- Two of these hold up the plastic dashboard of a small cart, one on each side; 200 a year.
- Each stands on a steel tube that runs along the cart. The tube is 40 mm wide with 4 mm corner radii, and its top is the datum.
- The dashboard's underside is level, 145 mm above the datum.
- Two 4.8 mm tapping screws come down through 5.5 mm holes in the dashboard. They lie over the tube's centreline, 60 mm apart along the cart.
- Worst load: a hand striking the stop button pushes the dashboard forward with 150 N, shared by the two stays.
- Damp, unheated cabin.

The push runs along the cart, so the stay must be deep in that direction. Half of 150 N at 145 mm height is 10.9 N m. An upright web 84 mm long and 1.9 mm thick, standing along the cart, sees 5 MPa. The same web turned across the cart would see about 215 MPa, close to S235's yield, and the dashboard would rock.

A 26 mm flange folded off the top gives the screws a level seat. Their line lies 14 mm from the web's outer face, which keeps the web on the flat of the tube while the screws stay over its middle. The 84 mm length leaves 12 mm beyond each screw.

The blank is laser-cut with its two 3.8 mm pilot holes and needs one bend. The screws cut their own thread in the sheet. The web's lower edge is welded to the tube, then coated with it.

The part in CadQuery (millimetres):

```python
"""Dash stay."""

import cadquery as cq

LIGHT = 1.9
LINING = 3  # wall of inner panels
FRAME_TUBE = (40, 40, 2)
HALF = FRAME_TUBE[0] / 2
PILOT = 3.8
SIDES = (-1, 1)  # toward -Y, toward +Y

DASH_TOP = 810
STAY_PITCH = 60
TOWER_TOP = 622
BRIDGE_TOP = TOWER_TOP + 2 * HALF
STAY = (26, 84, 14)  # flange, length along the cart, from the web to the screws


def make_dash_stay():
    """Its web stands along the cart, so that a hand on the switches doesn't rock the dash.

    The origin is on the flange's top, midway between the screws and 145 above the tube; Y runs along the cart.
    """
    flange, length, screw = STAY
    height = DASH_TOP - LINING - BRIDGE_TOP
    return (
        cq.Workplane("XZ", origin=(-screw, 0, 0))
        .polyline([(0, 0), (flange, 0), (flange, -LIGHT), (LIGHT, -LIGHT), (LIGHT, -height), (0, -height)])
        .close()
        .extrude(length / 2, both=True)
        .edges(cq.selectors.NearestToPointSelector((LIGHT - screw, 0, -LIGHT)))
        .fillet(1.5 * LIGHT)
        .edges(cq.selectors.NearestToPointSelector((-screw, 0, 0)))
        .fillet(2.5 * LIGHT)
        .faces(">Z")
        .workplane(origin=(0, 0, 0))
        .pushPoints([(0, s * STAY_PITCH / 2) for s in SIDES])
        .hole(PILOT)
    )


result = make_dash_stay()
```
